Where a drone's arm leaves the hull, the hole is much bigger than the arm. This piece fills it.

Datum: the aircraft's centre, along the arm's axis.

- The arm is an oval aluminium tube, 24 wide and 34 mm high. Its root, 28 x 50 mm, ends 132 mm out and has to pass through the same window when an arm is changed.
- The window is 32.2 wide and 51.2 mm high, centred on the axis. The hull's wall is 1.4 mm thick and leans in 3 degrees towards the top; its outside is about 149 mm out.
- Foam tape 5 mm deep lines the wall's inside round the window and must press on this piece on all four sides.
- The next part on the arm starts 325 mm out.
- It carries no load from the arm, only rotor wash and rain. It should be as light as possible.
- 200 a year.

Since it carries nothing, it can be a hollow sleeve, with 1 mm walls over most of its length. It is printed in ASA, which stands sun and rain, and bonded to the tube.

A collar of 31 x 50 mm runs from 139.5 to 156.5 mm out. It fills the window with 0.6 mm to spare and reaches past the foam on the inside. Beyond it the sleeve tapers to a 30 x 45 mm oval at 232 mm. A heel hangs 11 mm below the collar, just outside the hull.

Inside, only a 4 mm land at the mouth and four short ribs at the inner end meet the tube, with 0.2 mm for glue. The rest is air.

It is printed standing on its inner end. The inside closes towards the land over a 5 mm ramp, so only the heel needs support.

CAD program (CadQuery, mm):

```python
"""Arm socket. Origin: the aircraft's centre line at the arm's axis."""

import cadquery as cq

LEAD_IN = 0.5
TUBE_W = 24
TUBE_H = 34
ROOT_H = 50
BOND_GAP = 0.2
SOCKET_START = 139.5
COLLAR_END, SOCKET_END, COLLAR_W = 156.5, 232, 31
SLEEVE_W, SLEEVE_H, MOUTH_H, FLAT_BLEND = 30, 63, 45, 1.2
HEEL_START, HEEL_DROP = 151.5, 11
SOCKET_WALL, SOCKET_LAND, SOCKET_RAMP, SOCKET_RIB = 1, 4, 5, 8  # bonded at its mouth and on four ribs


def oval(width, height, x):
    """A flat oval across an arm."""
    return cq.Workplane("YZ", origin=(x, 0, 0)).slot2D(height, width, 90)


def socket_form(inset):
    """The sleeve's outside (inset 0) or inside as a solid: a tapering oval with a flat above and below."""
    sections = [oval(SLEEVE_W - 2 * inset, height - 2 * inset, x).val() for height, x in ((SLEEVE_H, COLLAR_END), (MOUTH_H, SOCKET_END))]
    return (
        cq.Workplane(obj=cq.Solid.makeLoft(sections, True))
        .intersect(cq.Workplane().box(2 * SOCKET_END, COLLAR_W, ROOT_H - 2 * inset))
        .faces(">Z")
        .edges("not %LINE")
        .fillet(FLAT_BLEND)
    )


bore, land = (TUBE_W + 2 * BOND_GAP, TUBE_H + 2 * BOND_GAP), SOCKET_END - SOCKET_LAND

room = socket_form(SOCKET_WALL)
root = cq.Solid.extrudeLinear(room.faces("<X").val(), cq.Vector(SOCKET_START - COLLAR_END, 0, 0))
ramp = [oval(2 * SLEEVE_W, 3 * SLEEVE_H, SOCKET_START - 1), oval(SLEEVE_W, MOUTH_H, land - SOCKET_RAMP), oval(TUBE_W, TUBE_H, land)]
room = (
    room.union(cq.Workplane(obj=root))
    .intersect(cq.Workplane(obj=cq.Solid.makeLoft([section.val() for section in ramp], True)))
    .cut(cq.Workplane("YZ", origin=(SOCKET_START, 0, 0)).rect(COLLAR_W, SOCKET_WALL).extrude(SOCKET_RIB))
    .cut(cq.Workplane("YZ", origin=(SOCKET_START, 0, 0)).rect(SOCKET_WALL, ROOT_H).extrude(SOCKET_RIB))
)

collar = cq.Workplane("YZ", origin=(SOCKET_START, 0, 0)).rect(COLLAR_W, ROOT_H).extrude(COLLAR_END - SOCKET_START)

# the heel stands just clear of the hull
heel = (
    cq.Workplane(origin=(HEEL_START, 0, -ROOT_H / 2 - HEEL_DROP))
    .box(COLLAR_END - HEEL_START, COLLAR_W, HEEL_DROP, centered=(False, True, False))
    .cut(
        cq.Workplane(origin=(HEEL_START + SOCKET_WALL, 0, -ROOT_H / 2 - HEEL_DROP))
        .box(COLLAR_END - HEEL_START, COLLAR_W - 2 * SOCKET_WALL, HEEL_DROP, centered=(False, True, False))
    )
)

socket = (
    socket_form(0)
    .union(collar)
    .union(heel)
    .faces("<X")
    .edges()
    .chamfer(0.3)
    .cut(room)
    .cut(oval(*bore, SOCKET_START).extrude(SOCKET_END))
)
mouth = socket.faces(">X").val().innerWires()
socket = socket.newObject(mouth).edges().chamfer(LEAD_IN)

result = socket
```
